In a drone's camera mount, a two-part arm hangs from the yaw motor and carries the roll motor behind the camera. This is its right half (x > 0); the left half meets it at x = 0.

Datum: the crossing of the camera's axes, y forward, z up.

- Yaw motor: its turning bell, 20 mm across, has its lower face at z = 33, on the z axis.
- Roll motor: its fixed flange, 20 mm across, spans y = -35.3 to -38.3, on the y axis.
- Two M1.6 x 10 screws join the halves at (y, z) = (-15, 32.8) and (-37.7, 15.5), with their heads on this half; the left half is tapped.
- Three 1.2 mm wire bundles run inside from motor to motor.
- Yaw stop at 102°: a fixed tab 4 mm wide, 12.2 to 13.4 mm ahead of the yaw axis, reaching down to z = 35.3.
- Roll stop at 47°: the camera's fork, 11 mm thick, at y = -30.3 to -22.8.
- Load 1.2 N hanging; motor peak 21 mN m.
- 30,000 a year.

The arm has to hold two motors at right angles, stay stiff and hide wires. Split lengthwise, each half is an open shell that die-casts without cores, and the wires are laid in before closing. I use A380 with 2° of draft outside and 1.2 mm walls. The drums' rims and the steps in their seats lie along the die's pull, and square ones would have no draft and drag in the die. So the rims lean 2° too, up to 0.4 mm over 11 mm, and the steps are cones, which come free as the round walls do. The shoulders are cast as cones with 0.3 to 0.6 mm of stock, and the mill squares them.

Two half drums of 11.2 mm radius hold the motors, which must be bedded in retaining compound: the closed bore is 0.04 mm larger than they are, so the screws don't clamp them, and nothing else keeps the arm from dropping off the yaw bell. The yaw seat's 2.3 mm of bore gives about 145 mm² of bond; the hanging 1.2 N and the motor's 2.1 N at the rim load it with about 0.02 MPa, which is next to nothing for such a compound. The motors' fits are too fine for a raw casting, so the seats have 0.3 mm of stock and are milled to a 20.04 mm bore, with a cast lead-in and a relief at the shoulder. The parting face is milled too.

An L-shaped channel, 6 mm deep in this half, joins the drums. Closed by the left half it is a box about 12 x 8 mm. The hanging load, 1.2 N at some 40 mm, gives it well under 1 MPa, so casting and stiffness set the walls.

Two lugs are cast on: one beside the yaw drum for the fixed tab, one above the fork for the roll stop. The screw holes are 1.8 mm through 3.8 mm bosses.

The model, in CadQuery:

```python
"""Right yaw arm."""

import math
import cadquery as cq

GLUE_GAP = 0.04
YAW_STOP = 102
ROLL_STOP = 47
G_MOTOR_D = 20
G_MOTOR_H = 10
G_BASE_H = 3
YAW_BACK, ROLL_BACK = 43, 38.3  # each motor's back face from the origin
DRUM_R, CAST_WALL, CAST_DRAFT = 11.2, 1.2, 2
SEAT_LEAD, SEAT_RELIEF = 1.6, 1.1  # the motors' seats are milled, between a cast lead-in and a cast relief
YAW_BEAM_HALF, YAW_SCREWS = 6, [(-15, 32.8), (-37.7, 15.5)]
YAW_BEAM = [(-6, 35.1), (-17, 35.1, 6), (-43.9, 18.5, 8), (-43.9, 6), (-35.6, 6), (-35.6, 14.1, 2), (-15, 27.5, 4), (-6, 28.3)]
FORK_HALF_H = 5.5
FORK_BACK = -30.3
PLATE_T = 1.2
STOP_TAB_Y = 11
STOP_TAB_HALF = 2
ROLL_LUG_HALF = 4


def outline(sketch, points, inset=0.0):
    """A closed wire through (x, y) or (x, y, corner radius), its sides moved in by the inset. The first corner is sharp."""
    corners = [cq.Vector(p[0], p[1]) for p in points]
    sense = math.copysign(1, sum(a.cross(b).z for a, b in zip(corners, corners[1:] + corners[:1])))
    for k, corner in enumerate(corners):
        u = (corner - corners[k - 1]).normalized()
        v = (corners[(k + 1) % len(corners)] - corner).normalized()
        turn = math.atan2(u.cross(v).z, u.dot(v))
        corner = corner + cq.Vector(0, 0, sense).cross(u + v).normalized() * (inset / math.cos(turn / 2))
        if k == 0:
            sketch = sketch.moveTo(corner.x, corner.y)
        elif len(points[k]) > 2:
            r = max(points[k][2] - inset * sense * math.copysign(1, turn), 0.05)
            leg = r * math.tan(abs(turn) / 2)
            start, end = corner - u * leg, corner + v * leg
            sketch = sketch.lineTo(start.x, start.y).tangentArcPoint((end.x, end.y), relative=False)
        else:
            sketch = sketch.lineTo(corner.x, corner.y)
    return sketch.close()


def oblong(x0, x1, y0, y1):
    return [(x0, y0), (x1, y0), (x1, y1), (x0, y1)]


def prism(points, a, b, draft, inset=0.0):
    """The outline (y, z) at x = a, drawn out to x = b and narrowing by the draft."""
    first = outline(cq.Workplane("YZ", origin=(a, 0, 0)), points, inset)
    last = outline(cq.Workplane("YZ", origin=(b, 0, 0)), points, inset + abs(b - a) * math.tan(math.radians(draft)))
    return cq.Workplane(obj=cq.Solid.makeLoft([first.val(), last.val()], True))


def turned(profile):
    """The profile (r, z) or (r, z, corner radius), revolved about z."""
    return outline(cq.Workplane("XZ"), profile).revolve(360, (0, 0, 0), (0, 1, 0))


def polar(r, angle, at=(0, 0)):
    return at[0] + r * math.cos(math.radians(angle)), at[1] + r * math.sin(math.radians(angle))


def motor_seat(mouth, shoulder):
    """The profile of a motor's seat, from its mouth to its shoulder."""
    way, r = math.copysign(1, shoulder - mouth), (G_MOTOR_D + GLUE_GAP) / 2
    relief = shoulder - way * SEAT_RELIEF
    return [(r, mouth), (r, relief), (r + 0.1, relief + way * 0.1), (r + 0.1, shoulder), (r - 0.7, shoulder)]


def drum(mouth, start, seat, floor, end):
    """A motor's drum about z and the room in it: open at mouth, a close fit from start to seat, hollow to floor, closed at end by a shallow cone."""
    way, lead_in = math.copysign(1, end - mouth), G_MOTOR_D / 2 + 0.25
    lean = prism(oblong(-20, 20, *sorted((mouth, end + way))), -0.5, 12, CAST_DRAFT)  # gives the rim its draft along the die's pull
    outer = turned([(0, mouth), (DRUM_R, mouth), (DRUM_R, end - way * 0.9, 1.6), (1, end), (0, end)]).intersect(lean)
    grip = [(lead_in, mouth - way), (lead_in, start - way * (0.25 - GLUE_GAP / 2)), *motor_seat(start, seat)]
    return outer, turned([(0, mouth - way), *grip, (grip[-1][0], floor - way * 0.8), (1, floor), (0, floor)])


YAW_BELL = YAW_BACK - G_MOTOR_H  # the bell's end face from the origin
YAW_MOUTH = YAW_BELL + 5
ROLL_MOUTH = ROLL_BACK - G_BASE_H - SEAT_LEAD

# A half of the yaw arm, which holds the yaw motor's bell and the roll motor's base
yaw_drum, yaw_room = drum(YAW_MOUTH, YAW_MOUTH - SEAT_LEAD, YAW_BELL, YAW_BELL - 4.6, YAW_BELL - 5.8)
roll_drum, roll_room = [
    shape.rotate((0, 0, 0), (1, 0, 0), 90)
    for shape in drum(ROLL_MOUTH, ROLL_MOUTH + SEAT_LEAD, ROLL_BACK, ROLL_BACK + 4.6, ROLL_BACK + 5.8)
]

# One lug meets the yaw stop's fixed tab, the other the fork
lug_x, lug_y = polar(STOP_TAB_HALF, -YAW_STOP, polar(STOP_TAB_Y + 2 * PLATE_T, 90 - YAW_STOP))
lug_z = (FORK_HALF_H + ROLL_LUG_HALF * math.sin(math.radians(ROLL_STOP))) / math.cos(math.radians(ROLL_STOP))
yaw_lug = prism(oblong(lug_y - 1.5, lug_y, YAW_BELL + 0.5, YAW_MOUTH - 0.7), lug_x + 0.3, 8, -CAST_DRAFT)
roll_lug = prism(oblong(FORK_BACK, FORK_BACK + 2.4, lug_z, lug_z + 7.5), ROLL_LUG_HALF, 0, -CAST_DRAFT)

half = (
    prism(YAW_BEAM, 0, YAW_BEAM_HALF, CAST_DRAFT)
    .union(yaw_drum)
    .union(roll_drum)
    .union(yaw_lug)
    .union(roll_lug)
    .cut(prism(YAW_BEAM, -0.5, YAW_BEAM_HALF - CAST_WALL, CAST_DRAFT + 1, CAST_WALL - 0.1))
)

# Screw bosses
boss_h = YAW_BEAM_HALF - 0.5
for y, z in YAW_SCREWS:
    boss = cq.Solid.makeCone(
        1.9, 1.9 + boss_h * math.tan(math.radians(CAST_DRAFT)), boss_h, cq.Vector(0, y, z), cq.Vector(1, 0, 0)
    )
    half = half.union(cq.Workplane(obj=boss))

result = (
    half.cut(yaw_room)
    .cut(roll_room)
    .cut(cq.Workplane("XY").box(20, 70, 70, centered=False).translate((-20, -50, -20)))
    .cut(cq.Workplane("YZ").pushPoints(YAW_SCREWS).circle(1.8 / 2).extrude(10))  # M1.6
)
```
